- Job: closes the lower end of a sign's leg and stands on paving or on a shop floor, which it must not scratch.
- Leg: square aluminium tube, 22.2 mm outside, 19.8 mm bore, sawn square. It leans 17.5 degrees from vertical, its lower end outward.
- The tube's lowest edge should stand 2 to 5 mm off the floor.
- The tube is free inside for 40 mm from its end.
- Load: 71 N downward. The foot must stay in the tube when the sign is lifted or dragged.
- Rain gets into the tube through its holes and must get out again.
- Sun, frost and wet; 80,000 a year.

A flat plug would stand on one edge, because the tube's end is tilted 17.5 degrees to the floor. The head is therefore a wedge, 2.8 mm thick at the leg's inner side and 9.8 mm at the outer, with its whole sole on the ground but for a drain groove.

Hard TPE, about 90 Shore A, grips paving and spares floors. It also lets the foot hold itself: the 21 mm shank is 0.3 mm clear of the bore on each side, and four rings stand 0.5 mm larger than the bore on each side, so the tube squeezes them. Ramps at 45 degrees lead them in.

The foot is injection moulded. The shank is cored out to walls of about 2.8 mm, so that it cools evenly, and the sole is as thick. The rings are undercuts, so two side splits form them. A 3 mm hole through the sole drains the leg. Under a plain flat sole the ground covers its mouth: on rough paving the water only seeps out, and on a smooth slab or floor it stays in until the sign is lifted. A groove 1 mm deep therefore runs from the hole to the edge at the leg's outer side. It is 4 mm wide, so that the hole opens wholly within it, and leaves 1.7 mm of sole above it.

The model, in FreeCAD:

```python
"""Foot. A tube plug whose wedge of a head stands flat on the floor."""

from math import cos, radians, tan

import FreeCAD as App
import Part
from FreeCAD import Vector

DRAFT = 1
LEAN = 17.5
TUBE = 22.225
TUBE_WALL = 1.2
HEEL = 2.8
FOOT_EDGE_R = 1
FOOT_DEEP = 21
FOOT_WALL = 2.8
FOOT_PLAY = 0.3
RINGS, RING_LAND, RING_RAMP, CRUSH = (3, 8, 13, 18), 2.4, 1, 0.5  # soft rings, squeezed so far by the tube
DRAIN_D = 3
GROOVE_W, GROOVE_DEEP = 4, 1  # in the sole; wider than the drain, which opens into it
COS = cos(radians(LEAN))
TUBE_BORE = TUBE - 2 * TUBE_WALL


def sole(rise=0):
    """The floor, seen from the tube's end: +y is the leg's outer side."""
    return App.Placement(Vector(0, -TUBE / 2, rise - HEEL), App.Rotation(Vector(1, 0, 0), -LEAN))


def below(plane):
    box = Part.makeBox(6 * TUBE, 6 * TUBE, 3 * TUBE, Vector(-3 * TUBE, -3 * TUBE, -3 * TUBE))
    box.Placement = plane
    return box


def rounded_square(size, radius, z):
    c = size / 2 - radius
    arcs = [
        Part.makeCircle(radius, Vector(x, y, z), Vector(0, 0, 1), 90 * i, 90 * (i + 1))
        for i, (x, y) in enumerate(((c, c), (-c, c), (-c, -c), (c, -c)))
    ]
    edges = []
    for arc, following in zip(arcs, arcs[1:] + arcs[:1]):
        edges += [arc, Part.makeLine(arc.Vertexes[-1].Point, following.Vertexes[0].Point)]
    return Part.Wire(edges)


def tapered(size, radius, z, height, taper=0):
    """A rounded square at z, narrowing over its height; a negative height goes down."""
    inset = abs(height) * tan(radians(taper))
    start = rounded_square(size, radius, z)
    end = rounded_square(size - 2 * inset, radius - inset, z + height)
    return Part.makeLoft([start, end], True, True)


def fillet_lowest_face(shape, radius):
    face = min(shape.Faces, key=lambda f: f.CenterOfMass.z)
    return shape.makeFillet(radius, face.Edges)


def foot_hollow():
    size = TUBE_BORE - 2 * (FOOT_PLAY + FOOT_WALL)
    hollow = tapered(size, 1, FOOT_DEEP, -2 * FOOT_DEEP, DRAFT / 2).cut(below(sole(HEEL)))
    return fillet_lowest_face(hollow, FOOT_WALL / 5)


foot = tapered(TUBE, 2 * FOOT_EDGE_R, 0, -TUBE, DRAFT).cut(below(sole()))
foot = fillet_lowest_face(foot, FOOT_EDGE_R)
plug = tapered(TUBE_BORE - 2 * FOOT_PLAY, 2, 0, FOOT_DEEP, DRAFT / 2)
foot = foot.fuse(plug)

ring = TUBE_BORE + 2 * CRUSH, 2 + FOOT_PLAY + CRUSH
for z in RINGS:  # a land between two ramps
    land = tapered(*ring, z - RING_LAND / 2, RING_LAND)
    lower = tapered(*ring, z - RING_LAND / 2, -RING_RAMP, 45)
    upper = tapered(*ring, z + RING_LAND / 2, RING_RAMP, 45)
    foot = foot.multiFuse([land, lower, upper])

foot = foot.cut(foot_hollow())
drain = Part.makeCylinder(DRAIN_D / 2, 2 * FOOT_DEEP, Vector(0, 0, -FOOT_DEEP))
foot = foot.cut(drain)  # drains the leg

groove = Part.makeBox(
    GROOVE_W,
    TUBE,
    2 * GROOVE_DEEP,
    Vector(-GROOVE_W / 2, TUBE / 2 / COS - DRAIN_D, -GROOVE_DEEP),  # starts just behind the drain
)
groove.Placement = sole()
foot = foot.cut(groove)  # lets the water out at the leg's outer side

result = foot.removeSplitter()
Part.show(result)
```
